A tube drives the bend of a robot's wrist through a right-angle gear pair, and a rod turns inside the tube at another speed. Design the bevel gear at the tube's front end. Distances run back along the tube from the crossing point of the axes.

- Mate: 24 straight teeth, module 2.5, pressure angle 20°, ratio 1:1.
- Tube: 28.03 mm across, its end at 39 mm, with a low 6 × 4 × 14 mm key centred at 59 mm.
- Two 40 × 52 × 7 bearings, from 40 to 54 mm, locate the gear.
- A lip seal for 38 mm, from 56 to 60 mm.
- The rod, 15 mm thick, runs in a 20 × 32 × 7 bearing from 25 to 32 mm, held by this gear. The head of the rod's own gear ends at 23 mm. Farther back the rod carries a bearing 21 mm across, and it goes in from the front.
- The housing's bore is 66 mm up to 36 mm.
- Both gear meshes must be adjustable.
- 20 N·m peak, 2,030 rpm, greased.

One a robot, 1,000 a year.

Everything here is concentric, so I make gear, journal, seal track and inner bearing seat one piece. Separate sleeves would add their errors to the mesh.

The 24 teeth are 63.5 mm over their heel and clear the 66 mm bore. The toe begins at 24 mm, 1 mm behind the rod's gear. In the front face a 32 mm bore takes the rod's bearing. It is half a millimetre too deep, for the shim that sets the rod.

A 40 mm journal carries the two locating bearings. Its shoulder lies at 39.5 mm, which leaves another half millimetre for the tube's shim. The rings slide on by hand, so the gear can come out until both meshes are right. Then these rings, and the rod's bearing in its bore, go in with retaining compound, as nothing else keeps gear and rod from sliding forward into their mates. A 38 mm track for the seal follows.

The tube is pressed 37 mm deep against a lip, and the low key leaves about 3.4 mm of wall over its keyway. The rod goes in through the lip's 22 mm hole, which its 21 mm bearing clears by half a millimetre all round.

The blank is 16MnCr5, turned, with milled teeth, case-hardened. Hardening warps it by some hundredths of a millimetre, so the journal, the seal track and the 32 and 28 mm bores are ground afterwards.

The model, in FreeCAD:

```python
"""Tube bevel gear."""

import math

import FreeCAD as App
import Part
from FreeCAD import Vector

Z = Vector(0, 0, 1)

FOREARM = 1025
LEAD_IN = 0.5
SLIP = 0.02
SHIM = 0.5
THINNED = 0.025
LOW_KEY = (6, 4, 14, 2.5, 0.1)  # DIN 6885-3, for hollow shafts: width, height, length, sunk, room
BEARINGS = {"6804": (20, 32, 7)}
TUBE_BEARING_Z = 40
MITRE_MODULE = 2.5
B_MITRE = (24, 24)
MITRE_BEARING_Z = 25
DRIVE_TUBE_D = 28
DRIVE_TUBE_LONG = 850
DRIVE_TUBE_X = 136


def broken(profile, size=LEAD_IN):
    """A turned profile, listed anticlockwise, with its square outside corners chamfered."""
    out = []
    for before, at, after in zip([profile[-1], *profile], profile, [*profile[1:], profile[0]]):
        corner = Vector(*at)
        u, v = corner - Vector(*before), Vector(*after) - corner
        shortest = min(u.Length, v.Length)
        u.normalize()
        v.normalize()
        if at[0] and u.cross(v).z > 0.999 and shortest > 2.5 * size:
            out += [(round(p.x, 4), round(p.y, 4)) for p in (corner - u * size, corner + v * size)]
        else:
            out.append(at)
    return out


def half_tooth(module, teeth, r):
    """Half the angle, in radians, that a 20 degree involute tooth covers at radius r."""
    pitch = module * teeth / 2

    def involute(radius):
        a = math.acos(min(1, pitch * math.cos(math.radians(20)) / radius))
        return math.tan(a) - a

    return (math.pi / 2 - THINNED / module) / teeth + involute(pitch) - involute(r)


def mitre_head(teeth, toe):
    """The turned outline of a mitre gear's head, its apex at the origin: toe, heel and back."""
    pitch, step = MITRE_MODULE * teeth / 2, MITRE_MODULE / math.sqrt(2)
    return [(toe * (pitch + step) / (pitch - step), toe), (pitch + step, pitch - step), (pitch - 3, pitch + 3)]


def mitre_flank(teeth, count):
    """Points, at the heel, of one involute flank of the tooth gap that lies on +x: from over the tip down to the root."""
    pitch = MITRE_MODULE * teeth / 2
    cone, virtual, flank = pitch * math.sqrt(2), teeth * math.sqrt(2), []
    outward = Vector(1, 0, -1).normalize()
    for k in range(count):
        r = cone + 1.25 * (1 - 2 * k / (count - 1)) * MITRE_MODULE
        angle = math.pi / virtual - half_tooth(MITRE_MODULE, virtual, r)
        flank.append(Vector(pitch, r * math.sin(angle), pitch) + outward * (r * math.cos(angle) - cone))
    return flank


def spline(points):
    curve = Part.BSplineCurve()
    curve.interpolate(points)
    return curve.toShape()


def cut_mitre_teeth(blank, teeth):
    """Cuts straight bevel teeth in the blank, the first tooth on +x."""
    sections = []
    for share in (0.55, 1.04):
        left, right = ([Vector(p.x, k * p.y, p.z) * share for p in mitre_flank(teeth, 9)] for k in (1, -1))
        sections.append(Part.Wire([
            spline(left),
            Part.makeLine(left[-1], right[-1]),
            spline(right[::-1]),
            Part.makeLine(right[0], left[0]),
        ]))
    gap = Part.makeLoft(sections, True, True)
    return blank.cut([gap.rotated(Vector(0, 0, 0), Z, 360 * (k + 0.5) / teeth) for k in range(teeth)])


def cut_keyway(piece, key, d, start, end):
    width, height, length, sunk, room = key
    top = d / 2 - sunk + height + room
    return piece.cut(Part.makeBox(top, width, end - start, Vector(0, -width / 2, start)))


def ease(d):
    """The radius of a seat into which a bearing of diameter d is pushed by hand."""
    return (d + SLIP) / 2


TUBE_JOURNAL = 40 - SLIP
TUBE_TRACK = 38
TUBE_END = FOREARM - DRIVE_TUBE_X - DRIVE_TUBE_LONG
MITRE_FLOOR = MITRE_BEARING_Z + BEARINGS["6804"][2] + SHIM

profile = broken([
    (ease(32), B_MITRE[1]),
    *mitre_head(*B_MITRE),
    (21.5, 33),
    (21.5, TUBE_BEARING_Z - SHIM),
    (TUBE_JOURNAL / 2, TUBE_BEARING_Z - SHIM),
    (TUBE_JOURNAL / 2, 54),
    (TUBE_TRACK / 2, 55.5),
    (TUBE_TRACK / 2, 73),
    (TUBE_TRACK / 2 - 1, 76),
    (14, 76),
    (14, TUBE_END),
    (11, TUBE_END),
    (11, 36),
    (14.5, 36),
    (14.5, MITRE_FLOOR),
    (ease(32), MITRE_FLOOR),
])

# The seam of the turned blank lies in a tooth gap and in the keyway
points = [Vector(r, 0, z) for r, z in profile]
face = Part.Face(Part.makePolygon(points + [points[0]]))
face.rotate(Vector(0, 0, 0), Z, 180 / B_MITRE[0])
blank = face.revolve(Vector(0, 0, 0), Z, 360)

gear = cut_mitre_teeth(blank, B_MITRE[0])
result = cut_keyway(gear, LOW_KEY, DRIVE_TUBE_D, MITRE_FLOOR, 76)
Part.show(result)
```
